- Bracket on the side of a case sealer's bed. It holds the guard frame and a control cabinet out from the bed.
- Datum: the bed side's outer face and top edge. The face is flat steel sheet, 4 mm thick and 136 mm high.
- Guard rail: 50 mm square tube along the machine, underside 18 mm above the datum edge, with an M6 thread facing down 125 mm out.
- Cabinet: flat back 150 mm out, with 9 mm holes 17 and 97 mm below the edge.
- Cables and hoses run along the machine, centred 110 mm out and 117 mm below the edge, and must pass.
- Load on the most loaded bracket: about 300 N down from the guard and 200 N from the cabinet, and up to 300 N more when people lean on the guard.
- Dusty packing hall.
- 1,200 a year.

The bracket has to reach 150 mm out, offer a flat top and a flat outer face, and let cables through lengthwise. A short slice of square box tube does all three if its open ends face along the machine. I take 150 × 150 × 4 mm tube in S235, sawn 60 mm long, welded to the bed and powder coated. Its top stands 18 mm above the bed side's edge, where the guard rail sits.

The load racks the square, so the top and bottom walls bend like two short beams. With 800 N shared between them, each sees 400 N × 71 mm on a section of 60 × 4²/6 = 160 mm³, about 178 MPa, some 76% of the steel's yield.

The outer wall has two 9 mm holes 80 mm apart for the cabinet, and the top wall one 6.6 mm hole for the guard's screw. The open ends give a hand and a key access to both.

The part in FreeCAD (millimetres):

```python
"""Outrigger.

The origin is the middle of the tube, 75 mm out from the bed side's outer face
and 57 mm below its top edge. -Y points away from the bed, Z up.
FRAME_Y (the bed side's face) and GUARD_Y (the guard rail's middle) are
distances from the machine's centre line.
"""

import FreeCAD as App
import Part
from FreeCAD import Vector

CLEAR = {4: 4.5, 5: 5.5, 6: 6.6, 8: 9}

FRAME_Y = 390
OUTRIGGER = 150
OUTRIGGER_BOLTS = (-40, 40)
GUARD_Y = 515


def rounded_bar(w, h, radius, length):
    bar = Part.makeBox(length, w, h, Vector(-length / 2, -w / 2, -h / 2))
    edges = [e for e in bar.Edges if e.BoundBox.XLength > length / 2]
    return bar.makeFillet(radius, edges)


def tube(w, h, wall, length):
    outer = rounded_bar(w, h, 2 * wall, length)
    inner = rounded_bar(w - 2 * wall, h - 2 * wall, wall, length)
    return outer.cut(inner)


holes = [
    Part.makeCylinder(CLEAR[8] / 2, 4, Vector(0, -OUTRIGGER / 2, z), Vector(0, 1, 0))
    for z in OUTRIGGER_BOLTS
]
holes.append(
    Part.makeCylinder(
        CLEAR[6] / 2,
        4,
        Vector(0, FRAME_Y + OUTRIGGER / 2 - GUARD_Y, OUTRIGGER / 2),
        Vector(0, 0, -1),
    )
)

result = tube(OUTRIGGER, OUTRIGGER, 4, 60).cut(holes)
Part.show(result)
```
